HDMI plugs have no latch, so a camera head needs a small anchor beside each of its two HDMI sockets, to which the lead can be tied. It sits on a flat panel at an M3 thread, and the nearer of the two sockets has its centre 12.5 mm from that thread; plugs are up to 13 mm thick in that direction and must go in and out freely. On the thread's other side, with its centre 13 mm away, is the nut of an SDI socket, 15 mm across flats. The screw's head and washer are 6 mm across. Someone may tug the lead with 50 N, outward or sideways. It is in view, indoors, and 4,000 are needed a year.

A plug 13 mm thick, centred 12.5 mm from the screw, comes within 6.0 mm of it. The whole anchor must stay inside that, yet leave room for the screw's head. On the other side a corner of the SDI socket's nut may come within 13 - 15/√3 = 4.3 mm of the screw, so the foot ends at 4 mm.

An angle of 1 mm DC01 steel does this with one bend. Its shelf stands between 4.8 and 5.8 mm from the screw, which leaves 0.2 mm to the thickest plug, and the bend begins clear of the 6 mm washer. The shelf rises 12 mm from the panel. A notch in each end of it, 3 mm high, 2 mm deep and centred 8 mm from the panel, holds the tie.

Through slots in the shelf, a tie would be in the thickest plug's way at the nearer socket: its strap, about 1 mm thick, would also pass over the shelf's plug side, where 0.2 mm is left, so 0.8 mm would be missing. With the notches, the tie passes behind the shelf, through them, along the plug's sides and round the lead, with no strap between shelf and plug. The shelf itself must stay where it is: 1.2 mm nearer the screw, its inner face would be 3.6 - 1.7 = 1.9 mm from the edge of the screw's hole, and even a bend of 0.5 mm inner radius wants about 2 × 1 + 0.5 = 2.5 mm there, or it pulls the hole out of round.

The width of 20 mm carries the tug. Sideways, 50 N acts 7.5 mm above the middle of the foot and gives 50 × 7.5/(20 × 1²/6) = 113 MPa beside the screw's washer, which mild steel bears. Outward, half the tug hangs on the 2.5 mm of shelf beyond each notch, and gives at most 25 × 2/(1 × 2.5²/6) = 48 MPa there.

It is laser-cut, bent and powder coated to suit the panels.

CAD program (OpenSCAD, mm):

```openscad
// Tie bracket. A shelf beside an HDMI socket, to tie the lead to. Its screw is at the origin.

$fn = 96;
eps = 0.01;

SHEET_T = 1;
BEND_R = 1;
TIE_W = 20;
TIE_FOOT = 4;
TIE_SHELF = 5.3;  // leaves 0.2 to an HDMI plug 13 thick, too little for the tie's strap
TIE_REACH = 12;
CLEAR = 3.4;  // clearance hole, M3

TIE_NOTCHES = [[TIE_W / 2, TIE_REACH - 4], [-TIE_W / 2, TIE_REACH - 4]];
TIE_NOTCH = [4, 3];  // half of each width is in the shelf; the tie passes behind it

function arc(centre, r, from, to, steps = $fn / 4) =
    [for (i = [0:steps]) let (a = from + (to - from) * i / steps) centre + r * [cos(a), sin(a)]];

// A strip of sheet with one square bend, its middle line from -foot to shelf, then up to reach.
module folded(foot, shelf, reach, width, radius = BEND_R) {
    outside = shelf + SHEET_T / 2;
    inside = shelf - SHEET_T / 2;
    centre = [inside - radius, SHEET_T + radius];

    rotate([90, 0, 90])
        linear_extrude(width, center = true)
            polygon(concat(
                [[-foot, 0]],
                arc(centre, radius + SHEET_T, 270, 360),
                [[outside, reach], [inside, reach]],
                arc(centre, radius, 360, 270),
                [[-foot, SHEET_T]]
            ));
}

difference() {
    folded(TIE_FOOT, TIE_SHELF, TIE_REACH, TIE_W);
    translate([0, 0, -eps])
        cylinder(d = CLEAR, h = SHEET_T + 2 * eps);
    for (p = TIE_NOTCHES)
        translate([p[0], TIE_SHELF, p[1]])
            cube([TIE_NOTCH[0], SHEET_T + 2 * eps, TIE_NOTCH[1]], center = true);
}
```
